This housing joins a lift's riser to the levelled table that carries a wafer cassette, and shelters a small circuit board. The datum is the cassette's centre, at the height of the riser's head; y points to the cassette's closed side. The head is centred at (5.5, −73.4), turned 6° anticlockwise from above. In its own axes it has M5 threads at x = −69 and 20, y = ±20, and 4 mm pins at x = ±86. The table's underside lies at z = 47. Its front feet stand in 12 mm dished washers at (±93, −102), and locating pins with 4 mm shanks at (±80, −102). An arm 18 mm wide, with its top at z = 45 and its underside at 25, carries the rear foot at (0, 76) and can be pressed down there with 750 N. Two M5 screws at (0, −54) and (0, −33) hold the arm, and an M4 screw through each foot locks it. The board, 50 × 54 mm, is centred at (−151, −86). It stands on 10 mm spacers, with M2.5 screws at (−172, −99), (−169, −65), (−131, −67) and (−142, −109.5); an earth tab takes two more at (−169, −82.5) and (−169, −73). A flat cable 12.7 mm wide comes up through the head at (34.8, −70.5), and the 2.5 mm cable of the table's cassette switch comes in through the rear wall at x = −24. Make 120 a year.

The housing rides on the lift, so weight counts: as a solid block of 300 × 95 × 53 mm it would weigh 4.1 kg. I mill it out of 6061 to a floor and walls of 5 mm and leave metal only where load enters.

Two posts rise to z = 45. Each has a recess 13 mm wide for a dished washer, an M4 thread for the foot's lock screw, and a reamed hole for the locating pin beside it. The arm lies in a groove 18.1 mm wide, cut 1.5 mm into the top of a pad 26 mm wide and 20 mm deep through the rear wall. With 750 N on the arm's end, the wall's edge is the pivot and the inner of two M5 screws pulls with about 2.3 kN, so their threads go 12 mm into solid metal.

The 6° turn is made in the floor: screw and pin holes follow the head's axes and the walls follow the table's. Pocket corners of 8.5 mm let a 16 mm cutter reach the floor. Black anodising finishes it; since that insulates, toothed washers under the earth tab bite through it to the metal.

The part in FreeCAD (millimetres):

```python
"""Platform housing.

The origin is the middle of the front wall's outer face, at its foot, where the housing rests on the head.
The brief's datum, the cassette's centre, lies at (34, 119, 0) here; the axes point the same way."""

import FreeCAD as App
import Part
from FreeCAD import Vector
from math import radians, sqrt, tan

Z = Vector(0, 0, 1)
PITCH = {2.5: 0.45, 3: 0.5, 4: 0.7, 5: 0.8, 8: 1, 12: 1}  # M8 and M12 are fine threads
CLEAR = {2.5: 2.9, 3: 3.4, 4: 4.5, 5: 5.5}
FLAT_HEAD = {2.5: (5.6, 1.5), 3: (6.72, 2), 4: (8.96, 2.5), 5: (11.2, 3)}  # ISO 10642: head, key
SUNK = 0.2  # countersunk heads lie this far under the face
DRILL_POINT = 140


class Holes:
    """Like holes in one piece: where they enter, the way in, their diameter and depth."""

    def __init__(self, name, at, way, d, depth, kind="drilled", blind=0, mouth=0, counterbore=(0, 0), slide=None):
        self.name = name
        self.at = [Vector(p) for p in at]
        self.way = way
        self.d = d
        self.depth = depth
        self.kind = kind  # or tapped, reamed, slotted
        self.blind = blind  # how much further the drill goes in a blind hole
        self.mouth = mouth  # diameter of a 90 degree countersink
        self.counterbore = counterbore  # diameter, depth
        self.slide = slide  # of a slot, from the centre of one end to that of the other

    @property
    def core(self):
        if self.kind == "reamed":
            return round(self.d - 0.2, 1)
        return self.d - PITCH[self.d] if self.kind == "tapped" else self.d

    @property
    def point(self):
        return self.core / 2 / tan(radians(DRILL_POINT / 2))

    def exits(self, place, other):
        """Where the holes come out, in the coordinates of the piece that lies behind them."""
        return [within(place.multVec(p + self.way * self.depth), other) for p in self.at]


def clearance(name, at, way, screw, depth, **more):
    return Holes(name, at, way, CLEAR[screw], depth, **more)


def countersunk(name, at, way, screw, depth):
    return Holes(name, at, way, CLEAR[screw], depth, mouth=FLAT_HEAD[screw][0] + 2 * SUNK)


def tapped(name, at, way, screw, depth, blind=3, **more):
    """blind: pitches of drilled hole under the thread; 0 for a hole that goes through."""
    return Holes(name, at, way, screw, depth, "tapped", blind * PITCH[screw], **more)


def reamed(name, at, way, d, depth, blind=0):
    return Holes(name, at, way, d, depth, "reamed", blind, mouth=d + 0.6)


def locating(name, pins, way, d, depth, blind=0):
    """A reamed hole for the first of two pins, and for the second a slot that points at it."""
    first, second = pins
    return [reamed(name, [first], way, d + PIN_FIT, depth, blind),
            Holes(name, [second], way, d + PIN_FIT, depth, "slotted", blind, slide=(second - first).normalize() * PIN_SLIDE)]


PIN_D, PIN_L, PIN_SLIDE, PIN_FIT = 4, 10, 1, 0.02  # reamers this much under and over size give the press and the slip fit
RISER_GROOVE = 1.5
RISER_PLAY = 0.1
SHROUD_X = 14
SHROUD_BACK = 148.5
SHROUD_DEPTH = 64
SHROUD_GAP = 0.5
HEAD_T = 10
HEAD_PLAY = 0.5
PLATFORM_X, PLATFORM_Y, PLATFORM_Z, PLATFORM_TURN = -30, 139.5, 12, -6
PLATFORM_L, PLATFORM_DEPTH, PLATFORM_H, PLATFORM_R, PLATFORM_NOSE_R, PLATFORM_EDGE_R = 300, 95, 53, 12, 22, 2
PLATFORM_WALL, PLATFORM_FLOOR, PLATFORM_POCKET_R = 5, 5, 8.5
PLATE_T = 6
PLATE_GAP = 1
PLATE_FLOAT = 2
TABLE_W = 220
TABLE_NOTCH_PLAY = 4
CASSETTE_X = PLATFORM_L / 2 - PLATFORM_WALL - PLATE_GAP - TABLE_W / 2
CASSETTE_Y = 119
LEVEL_SPREAD, LEVEL_FRONT_Y, LEVEL_REAR_Y = 93, 17, 195
LEVEL_POINTS = [(CASSETTE_X - LEVEL_SPREAD, LEVEL_FRONT_Y), (CASSETTE_X + LEVEL_SPREAD, LEVEL_FRONT_Y), (CASSETTE_X, LEVEL_REAR_Y)]
POST_RIM, POST_R, TABLE_PIN_INSET = 9, 6, 13
BALL_SHANK_L = 6
OUTRIGGER_W, OUTRIGGER_H, OUTRIGGER_START, OUTRIGGER_SCREW_Y, PAD_W = 18, 20, 57, (65, 86), 26
DISH_RECESS = (13, 5)
SWITCH_AT = (CASSETTE_X - 24, CASSETTE_Y)  # the table's cassette switch, whose cable comes in through the rear wall
SWITCH_WAY_W, SWITCH_WAY_DEPTH = 8, 6
BOARD_SCREWS = [(-138, 20), (-135, 54), (-97, 52), (-108, 9.5)]  # the last stands clear of the wall
EARTH_SCREWS = [(-135, 36.5), (-135, 46)]
VENTS, VENT_D = [(-88, 51), (-91, 61)], (4, 2.5)
RIBBON_X = 43.5
SHROUD = Vector(SHROUD_X, SHROUD_BACK + SHROUD_DEPTH / 2, PLATFORM_Z - SHROUD_GAP)
HEAD = Vector(SHROUD_X, SHROUD.y + HEAD_PLAY / 2, PLATFORM_Z)
PLATFORM = App.Placement(Vector(PLATFORM_X, PLATFORM_Y, PLATFORM_Z), App.Rotation(Z, PLATFORM_TURN))
POST_TOP = PLATFORM_H - PLATE_T - PLATE_FLOAT
PAD_TOP = POST_TOP - OUTRIGGER_H
OUTRIGGER = PLATFORM * App.Placement(Vector(*LEVEL_POINTS[2], POST_TOP), App.Rotation())


def within(point, other):
    return other.inverse().multVec(point)


def row(count, pitch):
    return [(k - (count - 1) / 2) * pitch for k in range(count)]


HEAD_THREADS = tapped("platform screws", [(x, y, 0) for x in (-69, 20) for y in row(2, 40)], -Z, 5, HEAD_T, blind=0)
HEAD_PINS = reamed("platform pins", [(x, 0, 0) for x in row(2, 172)], -Z, PIN_D - PIN_FIT, PIN_L / 2, blind=1.5)
PLATFORM_SCREWS = clearance("head screws", [within(HEAD + p, PLATFORM) for p in HEAD_THREADS.at], Z, 5, PLATFORM_FLOOR)
SPACER_SCREWS = countersunk("board spacers", [(x, y, 0) for x, y in BOARD_SCREWS], Z, 2.5, PLATFORM_FLOOR)
EARTH_STUDS = countersunk("earth tab", [(x, y, 0) for x, y in EARTH_SCREWS], Z, 2.5, PLATFORM_FLOOR)
OUTRIGGER_SCREWS = clearance("housing screws", [(0, y - LEVEL_REAR_Y, 0) for y in OUTRIGGER_SCREW_Y], -Z, 5, OUTRIGGER_H, counterbore=(10, 5.5))
TABLE_PINS = reamed("table pins", [(CASSETTE_X + x, LEVEL_FRONT_Y, POST_TOP) for x in row(2, 2 * (LEVEL_SPREAD - TABLE_PIN_INSET))], -Z, PIN_D - PIN_FIT,
                    BALL_SHANK_L + 0.5, blind=1.5)
PLATFORM_HOLES = [
    PLATFORM_SCREWS, SPACER_SCREWS, EARTH_STUDS,
    *locating("head pins", [within(HEAD + p, PLATFORM) for p in HEAD_PINS.at], Z, PIN_D, PLATFORM_FLOOR),
    *[Holes("vent", [(x, y, 0)], Z, d, PLATFORM_FLOOR) for (x, y), d in zip(VENTS, VENT_D)],
    TABLE_PINS, tapped("outrigger screws", OUTRIGGER_SCREWS.exits(OUTRIGGER, PLATFORM), -Z, 5, 12),
    tapped("lock screws", [(x, y, POST_TOP) for x, y in LEVEL_POINTS[:2]], -Z, 4, DISH_RECESS[1] + 9, counterbore=DISH_RECESS)]
RIBBON_WAY_AT, RIBBON_WAY = within(Vector(RIBBON_X, SHROUD.y, PLATFORM_Z), PLATFORM), (14, 26)


def turned(profile):
    """A solid of revolution about z from its (radius, z) corners."""
    points = [Vector(r, 0, z) for r, z in profile]
    return Part.Face(Part.makePolygon(points + points[:1])).revolve(Vector(0, 0, 0), Z, 360)


def slot(at, slide, width, depth):
    """A slot upwards from its centre; slide goes from the centre of one end to that of the other."""
    along = Vector(slide).normalize()
    side = Z.cross(along) * (width / 2)
    a, b = at - slide * 0.5, at + slide * 0.5
    tip = along * (width / 2)
    wire = Part.Wire([
        Part.LineSegment(a - side, b - side).toShape(),
        Part.Arc(b - side, b + tip, b + side).toShape(),
        Part.LineSegment(b + side, a + side).toShape(),
        Part.Arc(a + side, a - tip, a - side).toShape()])
    return Part.Face(wire).extrude(Z * depth)


def drill(part, *groups):
    """Cuts groups of holes from the piece."""
    for g in groups:
        if g.slide:
            part = part.cut([slot(p, g.slide, g.d, g.depth) for p in g.at])
            continue
        r, (bore_d, bore_depth) = g.d / 2, g.counterbore
        if g.mouth:
            mouth = [(g.mouth / 2, 0), (r, r - g.mouth / 2)]
        elif bore_d:
            mouth = [(bore_d / 2, 0), (bore_d / 2, -bore_depth), (r, -bore_depth)]
        else:
            mouth = [(r, 0)]
        bottom = -g.depth - g.blind
        end = [(g.core / 2, -g.depth), (g.core / 2, bottom), (0, bottom - g.point)] if g.blind else [(0, -g.depth)]
        tool = turned([(0, 0), *mouth, (r, -g.depth), *end])
        part = part.cut([tool.transformed(App.Placement(p, App.Rotation(Z, -g.way)).toMatrix()) for p in g.at])
    return part


def span(xs, ys, zs):
    """A box between two x, two y and two z."""
    return Part.makeBox(xs[1] - xs[0], ys[1] - ys[0], zs[1] - zs[0], Vector(xs[0], ys[0], zs[0]))


def about(size, middle=0):
    return middle - size / 2, middle + size / 2


def prism(corners, bottom, top):
    """An upright solid from its square corners, each (x, y, radius)."""
    points = [Vector(x, y, bottom) for x, y, _ in corners]
    arcs = []
    for i, (_, _, radius) in enumerate(corners):
        p = points[i]
        back = (points[i - 1] - p).normalize() * radius
        on = (points[(i + 1) % len(points)] - p).normalize() * radius
        arcs.append((p + back, p + (back + on) * (1 - 1 / sqrt(2)), p + on))
    edges = []
    for i, (start, middle, end) in enumerate(arcs):
        if corners[i][2]:
            edges.append(Part.Arc(start, middle, end).toShape())
        edges.append(Part.LineSegment(end, arcs[(i + 1) % len(arcs)][0]).toShape())
    return Part.Face(Part.Wire(edges)).extrude(Z * (top - bottom))


def platform_outline(inset, radius):
    left, right = about(PLATFORM_L - 2 * inset)
    return [(left, inset, radius), (right, inset, PLATFORM_NOSE_R - inset),
            (right, PLATFORM_DEPTH - inset, radius), (left, PLATFORM_DEPTH - inset, radius)]


near, far, post_y = PLATFORM_WALL, PLATFORM_DEPTH - PLATFORM_WALL, LEVEL_FRONT_Y + POST_RIM
left, right = about(PLATFORM_L - 2 * PLATFORM_WALL)
posts = [(LEVEL_POINTS[0][0] - POST_RIM, TABLE_PINS.at[0].x + POST_R), (TABLE_PINS.at[1].x - POST_R, right)]

part = prism(platform_outline(0, PLATFORM_R), 0, PLATFORM_H)
part = part.makeFillet(PLATFORM_EDGE_R, [e for e in part.Edges if e.CenterOfMass.z > PLATFORM_H - 0.01])

# the plate lies in here, and its table passes over the far wall
part = part.cut(prism(platform_outline(PLATFORM_WALL, PLATFORM_POCKET_R), POST_TOP, PLATFORM_H))
part = part.cut(span((CASSETTE_X - TABLE_W / 2 - TABLE_NOTCH_PLAY, PLATFORM_L / 2), (far - PLATFORM_POCKET_R, PLATFORM_DEPTH), (POST_TOP, PLATFORM_H)))

room = [
    (left, near, PLATFORM_POCKET_R),
    # each post takes a levelling bush and a pin
    (posts[0][0], near, PLATFORM_POCKET_R), (posts[0][0], post_y, POST_R),
    (posts[0][1], post_y, POST_R), (posts[0][1], near, PLATFORM_POCKET_R),
    (posts[1][0], near, PLATFORM_POCKET_R), (posts[1][0], post_y, POST_R),
    (right, post_y, PLATFORM_POCKET_R),
    (right, far, PLATFORM_POCKET_R), (left, far, PLATFORM_POCKET_R)]
part = part.cut(prism(room, PAD_TOP + RISER_GROOVE, POST_TOP))

pad = about(PAD_W, CASSETTE_X)  # pad for the outrigger
pocket = room[:-1] + [
    (pad[1], far, PLATFORM_POCKET_R), (pad[1], OUTRIGGER_START, 0),
    (pad[0], OUTRIGGER_START, 0), (pad[0], far, PLATFORM_POCKET_R)] + room[-1:]
part = part.cut(prism(pocket, PLATFORM_FLOOR, POST_TOP))

# the outrigger's groove, in the pad and through the far wall
part = part.cut(span(about(OUTRIGGER_W + RISER_PLAY, CASSETTE_X), (OUTRIGGER_START, PLATFORM_DEPTH), (PAD_TOP, POST_TOP)))
# way for the cassette switch's cable
part = part.cut(span(about(SWITCH_WAY_W, SWITCH_AT[0]), (far, PLATFORM_DEPTH), (POST_TOP - SWITCH_WAY_DEPTH, POST_TOP)))
part = part.cut(slot(RIBBON_WAY_AT, Vector(0, RIBBON_WAY[1] - RIBBON_WAY[0], 0), RIBBON_WAY[0], PLATFORM_FLOOR))
part = part.removeSplitter()
part = drill(part, *PLATFORM_HOLES)

result = part
Part.show(result)
```
